A switchboard's circuit breaker is racked in and out with a folding hand crank that is stored in the cradle. Grip and shank are Ø16 mm bars. This part joins them and gives the crank its throw.

- Each bar ends in a fork with a slot 6.5 mm wide. A Ø4 mm pin crosses it, 7.5 mm from the slot's floor.
- In use, grip and shank stand at 90° to this part; in store, all three lie in line.
- Stored, the crank slides through a hole of 16.3 mm.
- The spindle takes about 6 N·m. Keep the hand's force below 100 N.
- Strength: 150 N at the grip, square to the plane in which the crank folds.
- Indoor use, 2,000 a year.

The throw follows from the hand's force: with the pins 64 mm apart, 6 N·m take 6,000/64 = 94 N.

A flat link, laser cut from 6 mm S355 and zinc plated, does the job. It has 0.25 mm play on each side in the forks. Its ends are round with a radius of 7 mm, so they swing past the slots' floors with 0.5 mm to spare. At 14 mm wide its diagonal is √(14² + 6²) = 15.2 mm, and it follows the two bars through the storage hole.

The hand bends the link across its thin side. Beside a 4.5 mm pin hole 9.5 mm of width remain, and 150 N x 64 mm gives 9,600/(9.5 x 6²/6) = 168 MPa, less than half the yield strength. A 4 mm link would see 379 MPa there and bend for good.

The model, in OpenSCAD:

```openscad
// Crank arm.

$fn = 96;

CRANK_HINGES_Y = [56, 120];
CRANK_ARM_T = 6;
CRANK_FORK = [6.5, 15];
CRANK_ARM_W = CRANK_FORK[1] - 1;
CRANK_HOLE_D = 4.5;

module discs(diameter, places) {
    for (place = places)
        translate(place) circle(d = diameter);
}

module slot(start, end, width) {
    hull() discs(width, [start, end]);
}

// A flat piece about x = 0.
module blank(thickness) {
    rotate([90, 0, 90])
        linear_extrude(height = thickness, center = true)
            children();
}

module crank_arm() {
    ends = [for (y = CRANK_HINGES_Y) [y, 0]];
    blank(CRANK_ARM_T)
        difference() {
            slot(ends[0], ends[1], CRANK_ARM_W);
            discs(CRANK_HOLE_D, ends);
        }
}

crank_arm();
```
